- Upper end of an air cylinder that carries the weight of a vertical ram. It moves with the ram along a fixed rod.
- Datum: underside of the ram's cap, z = 0. The cap is 16 thick with an M16 x 1 thread through it.
- The cylinder hangs below: tube 28 outside, 25 inside, bonded on. The tube weighs 0.7 kg.
- The steel rod is ground to 7.85 and passes through on the axis, with 600 mm of stroke. It hangs from a ball on a seat that floats sideways on a thrust bearing, so it finds the gland's axis by itself. A piston on its lower end runs in the tube with 0.015 mm of play.
- Air at 2.7 bar below the gland pushes it up with about 120 N.
- Friction would disturb a measuring machine, so the rod must run free. A small steady leak is allowed.
- Clean, dry, filtered air.
- One per machine, 250 a year.

A lip seal would grip the rod and let go in jerks, so I leave it out and let air leak through a close gap. The bore is reamed to 7.9 over the full 28 mm length, which gives the 7.85 rod 0.05 mm of play. The escaping air hardly centres the rod, because its pressure falls almost alike on every side of a parallel gap. So the two may touch, and how lightly depends on the rod's seat, which gives way sideways. At a rolling friction of 0.003 the 120 N on the seat resist with 0.36 N. With the ram at its top, the gland and the piston are far apart, and at 0.2 between brass and steel the rod drags with under 0.1 N. With the ram right down, the gland is only 37 mm above the piston, on a rod that measures 700 mm from ball to piston. This lever presses up to 6.8 N on the gland and 6.5 N on the piston, which drag with up to 2.7 N. That isn't running free, so the rod and the tube must become 100 mm longer, for which the ram has room. The two then stay 137 mm apart, and the drag stays within 0.8 N, under 1% of the push. Brass runs on ground steel without seizing, and it turns and reams cleanly.

The 120 N push upward, so a 28 mm collar, 4 mm thick, bears on the cap's underside. The M16 x 1 thread above it only locates and holds. It is 14 long and stays inside the 16 mm cap.

Below the collar a 24.9 mm spigot, 10 long, enters the tube and leaves 0.05 mm all round for adhesive, which carries just the tube's weight. The spigot and the bore must share one axis, or the rod would rub. They are cut in one chucking, and the thread in a second. The tube could still sit 0.05 mm off in its adhesive, twice the rod's 0.025 mm per side, so a stepped mandrel in both bores must centre it until the adhesive has set. The rod and its piston go in afterwards, from the tube's open lower end.

CAD program (CadQuery, mm):

```python
"""Gland. It closes the cylinder's top; a little air leaks along the rod, in place of a seal that would rub."""

import math
import cadquery as cq

GLUE = 0.1
CYLINDER_D = 28
CYLINDER_BORE = 25
GLAND_THREAD = 16
GLAND_Z = (-14, -4, 14)
GLAND_BORE = 7.9


def stub(d, pitch, start, end):
    """The half section of a male thread from its tip at start to a shoulder at end, with a lead-in and a relief."""
    way, root = math.copysign(1, end - start), d / 2 - 0.75 * pitch
    relief = end - way * max(1.5, 1.5 * pitch + 0.5)
    return [(0, start), (root, start), (d / 2, start + way * 0.75 * pitch), (d / 2, relief), (root, relief), (root, end)]


low, collar, high = GLAND_Z
r, spigot = CYLINDER_D / 2, (CYLINDER_BORE - GLUE) / 2

result = (
    cq.Workplane("XZ")
    .polyline([*stub(GLAND_THREAD, 1, high, 0), (r, 0), (r, collar), (spigot, collar), (spigot, low + 0.5), (spigot - 0.5, low), (0, low)])
    .close()
    .revolve(360, (0, 0, 0), (0, 1, 0))
    .cut(cq.Workplane("XY", origin=(0, 0, low)).circle(GLAND_BORE / 2).extrude(high - low))
)
```
